In a camera gimbal this arm joins the roll motor to the pitch motor. Its datum is the centre of the roll flange, which has M3 threads on a 15 mm square and an 8.9 mm spigot and faces forward. The pitch axis runs sideways, 114 mm ahead. The pitch motor, a drum 62 mm across, has a lug whose face lies 68 mm to the right of the datum; its two M3 screws are 37.5 mm behind the pitch axis, 14 mm apart in height. A 2.4 mm harness must pass from the flange's centre to that lug, protected. Two 5 mm holes in the cup round the flange, 28 mm to each side, should be covered against dust. A hard landing pulls down with 140 N at the pitch motor. One per gimbal, 60 a year.

The arm goes sideways, then forward, so the landing load both bends and twists it. Picture shake matters more than strength, and a one-piece elbow has no joint to give. It is milled from 6061, 24 mm high and 12 mm thick, growing to 17.5 mm across the sloping corner.

The harness lies in a channel 6 mm wide and 14 mm deep, cut from one side, so it can be laid in round the corner. Three M2 threads hold a lid that is also bonded; a closed section resists twist far better than an open one. In the forward leg, bending of 140 N x 79 mm gives about 16 MPa.

The end beyond the flange runs on to 32 mm and so covers the cup's second hole. Counterbores leave 3 mm under the flange screws. The far end stops 32.5 mm from the pitch axis, 1.5 mm clear of the drum, and a 9 mm hole lets the harness out at the lug.

CAD program (build123d, mm):

```python
"""Roll arm.

The origin is the centre of the roll flange's face. On the gimbal x points right, y up and z aft,
so the directions named UP, DOWN, AFT, AHEAD and LEFT here point aft, forward, right, left and down.
"""

from build123d import *

UP = (0, 0, 1)
DOWN = (0, 0, -1)
AFT = (1, 0, 0)
AHEAD = (-1, 0, 0)
LEFT = (0, -1, 0)
SIDES = (1, -1)
ON_BASE = (Align.CENTER, Align.CENTER, Align.MIN)
PITCH = {2: 0.4, 2.5: 0.45, 3: 0.5, 4: 0.7, 5: 0.8, 6: 1.0}  # ISO metric coarse
CLEAR = {2: 2.4, 2.5: 2.9, 3: 3.4, 4: 4.5, 5: 5.3, 6: 6.6}


def corners(x, y):
    return [(a * x, b * y) for a in SIDES for b in SIDES]


def pair(x, y):
    return [(x, s * y) for s in SIDES]


FLANGE_PILOT = 9
FLANGE_SCREWS = corners(7.5, 7.5)
BELL_END = 34
LUG_SCREWS = pair(37.5, 7)
GROOVE_END = 55
ROLL_X = 76
PITCH_X = -38
PITCH_Y = 62
CAMERA_Y = -28  # the camera hangs left of the roll axis, and balances the pitch drive
CRANK_W, CRANK_T, CRANK_KNEE_T, CRANK_NOSE, CRANK_CLEAR = 24, 12, 17.5, -32, 32.5
CHANNEL_W = 6
CHANNEL_DEPTH = 14
CHANNEL_WALL = 3
EXIT_R, EXIT_D = 51, 9  # the harness leaves for the next drive's lug
ROLL_CRANK = (CAMERA_Y + PITCH_Y + BELL_END, ROLL_X - PITCH_X, 35, 30)


def at(point, out=UP):
    """A place on a face, with z pointing out of the material."""
    return Location(Plane(origin=point, z_dir=out))


def on_face(points, z, out=UP):
    return [at((x, y, z), out) for x, y in points]


def rounded_outline(*points):
    """A flat outline from (x, y) or (x, y, corner radius)."""
    with BuildSketch() as sketch:
        Polygon(*[p[:2] for p in points], align=None)
        for x, y, *radius in points:
            if radius:
                fillet(sketch.vertices().sort_by_distance((x, y))[0], radius[0])
    face = sketch.sketch.face()
    return face if face.normal_at().Z > 0 else -face


def drilled(places, diameter, depth=None):
    with Locations(*places):
        Hole(diameter / 2, depth)


def tapped(places, size, depth):
    """Blind threads, drilled three pitches deeper."""
    drilled(places, size, depth)
    drilled(places, size - PITCH[size], depth + 3 * PITCH[size])


def crank_slope(reach, drop, knee, fall):
    """The slope's direction, and the way from its outer face into the metal."""
    along = Vector(reach - knee, -fall).normalized()
    return along, Vector(along.Y, -along.X)


def crank_line(crank, depth, slope_depth):
    """The two knees of a line that runs depth inside the straight faces and slope_depth inside the sloping one."""
    reach, _, knee, _ = crank
    along, inward = crank_slope(*crank)
    start = Vector(knee, 0) + inward * slope_depth
    return [tuple(start + along * t)[:2] for t in ((-depth - start.Y) / along.Y, (reach - depth - start.X) / along.X)]


def crank_outline(crank):
    reach, drop, knee, fall = crank
    upper, lower = crank_line(crank, CRANK_T, CRANK_KNEE_T)
    end = CRANK_CLEAR - drop
    return rounded_outline((CRANK_NOSE, 0, 2), (knee, 0, 14), (reach, -fall, 14), (reach, end, 1), (reach - CRANK_T, end, 3), (*lower, 10), (*upper, 10), (CRANK_NOSE, -CRANK_T, 4))


def crank_way(crank):
    """The middle of the cable channel, from the flange to the next drive's lug."""
    reach, drop, _, _ = crank
    middle = CHANNEL_WALL + CHANNEL_W / 2
    upper, lower = crank_line(crank, middle, middle)
    return [(0, -middle), upper, lower, (reach - middle, GROOVE_END + 2 - drop), (reach + 2.5, GROOVE_END - 9 - drop)]


def crank_channel(crank):
    reach, drop, _, _ = crank
    return [*crank_way(crank)[:3], (reach - CHANNEL_WALL - CHANNEL_W / 2, EXIT_R - 2 - drop)]


def lid_screws(crank):
    along, _ = crank_slope(*crank)
    upper, lower = (Vector(p) for p in crank_line(crank, CRANK_T, CRANK_KNEE_T - 3.7))
    return [(CRANK_NOSE + 3.7, -CRANK_T / 2), tuple(upper + along * 3)[:2], tuple(lower - along * 3)[:2]]


crank = ROLL_CRANK

reach, drop, _, _ = crank
way = crank_channel(crank)
with BuildPart() as arm:
    extrude(Plane.XZ * crank_outline(crank), CRANK_W / 2, both=True)
    with BuildSketch(Plane.XZ.offset(CRANK_W / 2)):
        for a, b in zip(way, way[1:]):
            SlotCenterPoint((Vector(a) + Vector(b)) / 2, b, CHANNEL_W)
    extrude(amount=-CHANNEL_DEPTH, mode=Mode.SUBTRACT)
    drilled([at((0, 0, 0))], FLANGE_PILOT, CRANK_T)
    drilled(on_face(FLANGE_SCREWS, 0), CLEAR[3], CRANK_T)
    drilled(on_face(FLANGE_SCREWS, -CRANK_T, DOWN), 6, CRANK_T - CHANNEL_WALL)
    drilled([at((reach, y, r - drop), AFT) for r, y in LUG_SCREWS], 3, CRANK_T)
    drilled([at((reach, 0, EXIT_R - drop), AFT)], EXIT_D, CHANNEL_WALL + CHANNEL_W / 2)
    with Locations(at((reach - CHANNEL_WALL - CHANNEL_W / 2, 0, EXIT_R - drop), AHEAD)):
        Cone(EXIT_D / 2, 0, 0.3 * EXIT_D, align=ON_BASE, mode=Mode.SUBTRACT)  # the drill's point
    tapped([at((x, -CRANK_W / 2, z), LEFT) for x, z in lid_screws(crank)], 2, 5.5)

result = arm.part
```
